A motor's power receptacle needs a raised, sealed housing between it and the motor's frame, with room to bend and solder four leads. Measure from the centre of the flat on the frame, which is 38 mm wide between ribs 52 mm apart. There the frame has a recess 30.4 mm across and 2 mm deep, with an O-ring of 31 mm bore round its edge, and four M3 threads in a 29.4 mm square. A lead bush and an earth terminal stand within 12 mm of the centre. The receptacle has a 38.1 mm square flange with holes in the same 29.4 mm square, and sits on a 39 mm gasket, 0.8 mm thick when squeezed. Its tail is 25.4 mm across, and its solder cups hang 15 mm below the flange. The flange's underside may stand up to 28 mm above the frame. Splashes must stay out, the housing must be earthed through the frame, and 6,000 are made a year.

The height follows from the wiring: a casting 26.8 mm high keeps the solder cups almost 10 mm above its floor, enough for the leads to turn upward with some slack.

A380, die-cast to size, needs no machining. The four screw holes are cored and widen from 3.6 mm at the top to about 5.5 mm at the foot, which is their draft. Long screws pass through them and clamp receptacle, pad and frame together.

The well is 32 mm wide at its mouth and clears the receptacle's tail. In the 3 mm floor a 25 mm opening clears the bush and the earth terminal. A 30 mm spigot stands inside the O-ring and keeps it in its groove, and the foot is left unpainted to carry the earth. The foot is 42 mm square; above a plinth and a crease the sides lean in to 39.2 mm, just enough for the gasket.

The model, in build123d:

```python
"""Power pad."""

import math
from build123d import *

DRAFT = 1.5
LEAD_IN = 0.5
WELL_D = 32
PAD_W = 42
PAD_H = 26.8
PAD_CLIP = 2.5
PAD_PLINTH, PAD_LEDGE, PAD_CREASE, PAD_DRAFTS = 6, 0.5, 17, (3, 1)  # draft below and above the crease
PAD_SPIGOT_D, PAD_SPIGOT_L, PAD_THROAT_D, PAD_FLOOR, PAD_HOLE = 30, 1.5, 25, 3, 3.6
SHELL_HOLES = 29.4


def square_of(half):
    return [(half, half), (-half, half), (-half, -half), (half, -half)]


def lean(height, angle=DRAFT):
    return height * math.tan(math.radians(angle))


SHELL_SCREWS = square_of(SHELL_HOLES / 2)
ON_BASE = (Align.CENTER, Align.CENTER, Align.MIN)


def outline(points):
    """A closed outline through (x, y) or (x, y, corner radius)."""
    with BuildSketch() as sketch:
        with BuildLine():
            Polyline(*[p[:2] for p in points], close=True)
        make_face()
        for p in points:
            if len(p) > 2:
                fillet(sketch.vertices().sort_by_distance((*p[:2], 0))[0], p[2])
    face = sketch.sketch.face()
    return face if face.normal_at().Z > 0 else -face


def turned(points):
    """The half section of a round body, through (radius, z) or (radius, z, corner radius)."""
    return Plane.XZ * outline(points)


def pad_pin():
    """The core of a screw hole."""
    with BuildPart() as pin:
        Cone(PAD_HOLE / 2 + lean(PAD_H, 2), PAD_HOLE / 2, PAD_H, align=ON_BASE)
    return pin.part


def pad_outline(width):
    with BuildSketch() as square:
        Rectangle(width, width)
        chamfer(square.vertices(), PAD_CLIP)
        fillet(square.vertices(), 2)
    return square.sketch


spigot, throat = PAD_SPIGOT_D / 2, PAD_THROAT_D / 2
with BuildPart() as pad:
    extrude(pad_outline(PAD_W), amount=PAD_PLINTH, taper=DRAFT)
    extrude(Pos(0, 0, PAD_PLINTH) * pad_outline(PAD_W - 2 * (lean(PAD_PLINTH) + PAD_LEDGE)), amount=PAD_CREASE - PAD_PLINTH, taper=PAD_DRAFTS[0])
    extrude(pad.faces().sort_by(Axis.Z)[-1], amount=PAD_H - PAD_CREASE, taper=PAD_DRAFTS[1])
    revolve(turned([(0, 1), (spigot + 1, 1), (spigot + 1, 0), (spigot, 0, 0.5), (spigot - 0.1, LEAD_IN - PAD_SPIGOT_L), (spigot - LEAD_IN, -PAD_SPIGOT_L), (0, -PAD_SPIGOT_L)]), Axis.Z)
    revolve(turned([(0, -PAD_SPIGOT_L), (throat + 0.15, -PAD_SPIGOT_L), (throat, 0), (throat + 0.2, PAD_FLOOR, 0.8),
                    (WELL_D / 2 - lean(PAD_H - PAD_FLOOR, 2), PAD_FLOOR, 1), (WELL_D / 2, PAD_H), (0, PAD_H)]), Axis.Z, mode=Mode.SUBTRACT)
    with Locations(*SHELL_SCREWS):
        add(pad_pin(), mode=Mode.SUBTRACT)

result = pad.part
```
